- Carries liquid propellant from the cold mount of a small rocket engine to its hot injector.
- Measured from the engine's mounting face: the valve's chamber ends 12 mm in, and the mount's metal 18 mm in. The injector lies between 50 and 63 mm, and the liquid must come out at its far face. All on a line 7 mm off the engine's axis.
- Mount and injector are stainless steel and will be drilled to suit.
- Flow 0.068 kg/s, density about 1.2 kg/l, at 20 bar. Up to 6 bar may be lost here.
- The injector is preheated to 350 °C while the mount stays near 20 °C. As little heat as possible may creep back to the valve.
- 48 a year.

Flow wants a wide tube and heat wants a thin one. Drawn stainless steel 304 tube, 3 mm outside and 2 mm inside, serves both.

In the 2 mm bore the liquid runs at 18 m/s, a velocity head of about 2 bar. Entry, friction and exit take some 2.3 of those, so 4.5 bar of the 6 allowed.

The wall has only 3.9 mm² of metal. Over the free 32 mm, with 330 K between the ends, it conducts about 0.7 W. Stainless steel also conducts poorly and brazes well to both neighbours.

Sawn to 51 mm, it starts at the floor of the valve's chamber and ends flush with the injector's far face. That gives 6 mm of brazed length in the mount and 13 mm in the injector. Pressure hardly loads it: 2 MPa × 1 / 0.5 = 4 MPa.

CAD program (FreeCAD, mm):

```python
"""Feed tube. Z runs toward the injector from the tube's cold end, which lies 12 mm in from the engine's mounting face."""

import FreeCAD as App
import Part
from FreeCAD import Vector

MOUNT_H = 14
BARRIER_L = 40
INJECTOR_Z, INJECTOR_T, INJECTOR_PILOT = MOUNT_H + BARRIER_L, 6, 3
FEED_D = 3
FEED_BORE = 2
GAS_DEPTH = 8
FEED_Z = (GAS_DEPTH + 4, INJECTOR_Z + INJECTOR_T + INJECTOR_PILOT)

tube = Part.makeCylinder(FEED_D / 2, FEED_Z[1] - FEED_Z[0])
tube = tube.cut(Part.makeCylinder(FEED_BORE / 2, FEED_Z[1] - FEED_Z[0]))

result = tube
Part.show(result)
```
